Below the side doors of a machine cabin, a 2,400 mm stretch of the steel sill needs a visible outer skin. It covers the sill's outer face from the doorway's edge down to the sill's underside, 70 lower. No screw may show from the side. Measured from the stretch's front end, the sill's underside has M5 threads at 370, 1,270 and 2,240, 25 behind its outer face. Two legs, each 160 long, hang under the sill, centred at 210 and 1,870; they begin 13 behind that face. The sill is a weldment, so allow 2 mm for packing under it. Neighbouring skins butt against both ends, and 120 machines are built a year.

Hidden screws mean that the skin has to turn under the sill. It is an L of 2 mm DC01, laser-cut, bent once and powder coated.

The upright side is 74 high: 70 for the sill, 2 for packing and 2 for the sheet itself. The flange reaches 40 in, which leaves metal all round the screws. Its three holes are 6.6 mm for M5, so the skin can be shifted 0.8 mm each way to line up with its neighbours.

The legs would foul the flange, so it has two notches 172 long that leave a strip 13 wide at the outer face. That clears each leg by 6 at its ends and 2 at its side, while the bend runs unbroken and the visible edge stays straight.

CAD program (build123d, mm):

```python
"""Sill skin rear."""

from build123d import *

SKIRT = 188
HEIGHT = 2200
SKIN = 2
TOP_FLANGE = 70
LOW_FLANGE = 40
SKIN_SCREW_IN = 27
OPENING_Z = (262, 2073)
HEADER_Y = (1140, 2885, 4630, 7030)  # seams between skins, from the cabin's front; this skin lies between the last two
LEFT_SCREW_Y = (350, 1000, 1300, 2750, 3045, 4495, 5000, 5900, 6870, 7200, 8150)
WIDE = 6.6  # hole for an M5 in what is screwed to the welded frames
SKIN_PLAY = 2
FRAME_Z0 = SKIRT + SKIN + SKIN_PLAY
FRAME_Z1 = HEIGHT - SKIN
LEG_LENGTH = 160
LEFT_LEG_Y = (110, 2170, 4195, 4840, 6500, 7930)
UP = (0, 0, 1)
CUT = Mode.SUBTRACT


def facing(point, way):
    """The place at point whose +z looks along way."""
    return Location(Plane(point, z_dir=way))


def block(xs, ys, zs, mode=Mode.ADD):
    with Locations((sum(xs) / 2, sum(ys) / 2, sum(zs) / 2)):
        Box(abs(xs[1] - xs[0]), abs(ys[1] - ys[0]), abs(zs[1] - zs[0]), mode=mode)


def about(middle, size):
    return middle - size / 2, middle + size / 2


def rods(d, points, way, length, mode=Mode.ADD):
    if points:
        with Locations(*[facing(p, way) for p in points]):
            Cylinder(d / 2, length, align=(Align.CENTER, Align.CENTER, Align.MIN), mode=mode)


def holes(d, points, way, depth):
    rods(d, points, way, depth, CUT)


def strip(corners, t, radius=None):
    """Section of a bent sheet: one face runs through corners and the metal lies to its left. radius is the inside one."""
    near = [Vector(*c) for c in corners]
    lefts = [Vector(0, 0, 1).cross(b - a).normalized() for a, b in zip(near, near[1:])]
    turns = list(zip(lefts, lefts[1:]))
    far = [near[0] + lefts[0] * t, *(p + (a + b) * t / (1 + a.dot(b)) for p, (a, b) in zip(near[1:], turns)), near[-1] + lefts[-1] * t]
    outside = [a.cross(b).Z > 0 for a, b in turns]
    with BuildSketch() as sketch:
        with BuildLine():
            FilletPolyline(*near, radius=[(radius or t) + t * o for o in outside])
            FilletPolyline(*far, radius=[(radius or t) + t * (not o) for o in outside])
            Line(near[0], far[0])
            Line(near[-1], far[-1])
        make_face()
    return sketch.sketch


def wall_skin(span, screws=(), zs=(SKIRT, HEIGHT), top=TOP_FLANGE, low=LOW_FLANGE, legs=(), bend=SKIN):
    """A skin along y from its front end, y = 0. Its outer face is x = 0, and z is the height above the floor: the sill's underside is at z = 192.
    A flange with notches for the legs turns under the sill; top=0 leaves out the upper flange, as here."""
    length = span[1] - span[0]
    with BuildPart() as skin:
        with BuildSketch(Plane.XZ):
            add(strip([(top, zs[1])] * bool(top) + [(0, zs[1]), (0, zs[0]), (low, zs[0])], SKIN, bend))
        extrude(amount=-length)
        for z in [z for z in (SKIRT, FRAME_Z1) if zs[0] <= z < zs[1]]:
            holes(WIDE, [(SKIN_SCREW_IN, y - span[0], z) for y in screws if span[0] < y < span[1]], UP, SKIN)
        for y in [y for y in legs if span[0] < y < span[1]]:
            block((13, low), about(y - span[0], LEG_LENGTH + 12), (SKIRT, FRAME_Z0), CUT)
    return skin.part


k = 2

result = wall_skin(HEADER_Y[k:k + 2], LEFT_SCREW_Y, (SKIRT, OPENING_Z[0]), top=0, legs=LEFT_LEG_Y)
```
